- Barrel of a hand pump that feeds a press jack with oil at up to 650 bar.
- Datum: the floor of its seat in the jack's base. The seat is threaded M24 x 1 from 1.5 to 9 mm up.
- An O-ring 12.5 x 1.8 mm lies in a floor groove 16.1 mm across outside. The barrel must stay pressed on the steel round it, against 7 kN of oil lift and side pushes from the linkage.
- A 10.96 mm plunger, put in from above, moves 19.4 mm. Its O-ring stands at 11.6 mm before fitting and seals up to 27 mm above the floor.
- The base's collar and lug rise to 14 mm close by, in the way of a spanner.
- The handle's socket must land on the barrel 55.5 mm up. The link behind must stop against its rim, 12 mm from the axis and 54.5 mm up.
- 3,000 a year, for a damp workshop.

The barrel is turned from C45 bar, drilled, reamed and threaded in one chucking, then honed to 11 mm for the plunger's seal. It is 24 mm across, and thinnest at the hexagon's flats. There 65 MPa of oil gives 65 x (10.5² + 5.5²) / (10.5² - 5.5²) = 114 MPa of hoop stress, which C45 takes easily.

The 21 mm hexagon lies 15 to 27 mm above the floor, where a spanner clears collar and lug. Tightened to 150 N m, the thread presses with about 150 / (0.2 x 0.024 m) = 31 kN, against 7 kN of lift. The rest holds the seat against side pushes.

Both mouths of the bore open at 18° to 12 mm. That is wider than the plunger's O-ring stands, so it isn't cut on the way in, and still inside the 12.5 mm ring under the barrel, which keeps a flat face to seal on.

The barrel is 55.5 mm long, so its top and rear rim form the stops for handle and link.

The part in CadQuery (millimetres):

```python
"""Pump body. Honed barrel, screwed down steel on steel over its O-ring: 150 N m keeps its nose seated against oil and link. Drawn at its height in the jack: z = 0 is the underside of the jack's base, and the seat's floor lies at z = 15."""

from math import radians, sqrt, tan
import cadquery as cq

PUMP_FLOOR_Z = 15
LEAD_IN = 0.5
FINE_RELIEF_W = 1.5
FINE_RELIEF_H = 0.8
PUMP_D, PUMP_TOP, PUMP_EDGE = 24, 70.5, 1  # ISO 261 M24 x 1 in the base
PUMP_AF, PUMP_HEX_Z, PUMP_HEX_H = 21, 30, 12  # a hexagon where the spanner swings clear of collar and lug
PLUNGER_D = 11
PUMP_LEAD_ANGLE, PUMP_LEAD_R, PUMP_LIP_R = 18, 2, 0.2  # ISO 3601-2 lead-in at each mouth, with rounded edges, wider than the plunger's O-ring stands
PUMP_THREAD_Z = PUMP_FLOOR_Z + FINE_RELIEF_W
PUMP_LEAD_L = LEAD_IN / tan(radians(PUMP_LEAD_ANGLE))

nose, bore, mouth = PUMP_D / 2 - FINE_RELIEF_H, PLUNGER_D / 2, PLUNGER_D / 2 + LEAD_IN
pump = (
    cq.Workplane("XZ")
    .polyline([
        (mouth, PUMP_FLOOR_Z), (nose, PUMP_FLOOR_Z), (nose, PUMP_THREAD_Z - FINE_RELIEF_H), (PUMP_D / 2, PUMP_THREAD_Z),
        (PUMP_D / 2, PUMP_TOP - PUMP_EDGE), (PUMP_D / 2 - PUMP_EDGE, PUMP_TOP),
        (mouth, PUMP_TOP), (bore, PUMP_TOP - PUMP_LEAD_L), (bore, PUMP_FLOOR_Z + PUMP_LEAD_L),
    ])
    .close()
    .revolve(360, (0, 0, 0), (0, 1, 0))
)
pump = pump.edges("%CIRCLE").filter(lambda e: abs(e.radius() - mouth) < 1e-4).fillet(PUMP_LIP_R)
pump = pump.edges("%CIRCLE").filter(lambda e: abs(e.radius() - bore) < 1e-4).fillet(PUMP_LEAD_R)

hexagon = (
    cq.Workplane("XY", origin=(0, 0, PUMP_HEX_Z))
    .circle(PUMP_D)
    .polygon(6, 2 * PUMP_AF / sqrt(3))
    .extrude(PUMP_HEX_H)
)

result = pump.cut(hexagon)
```
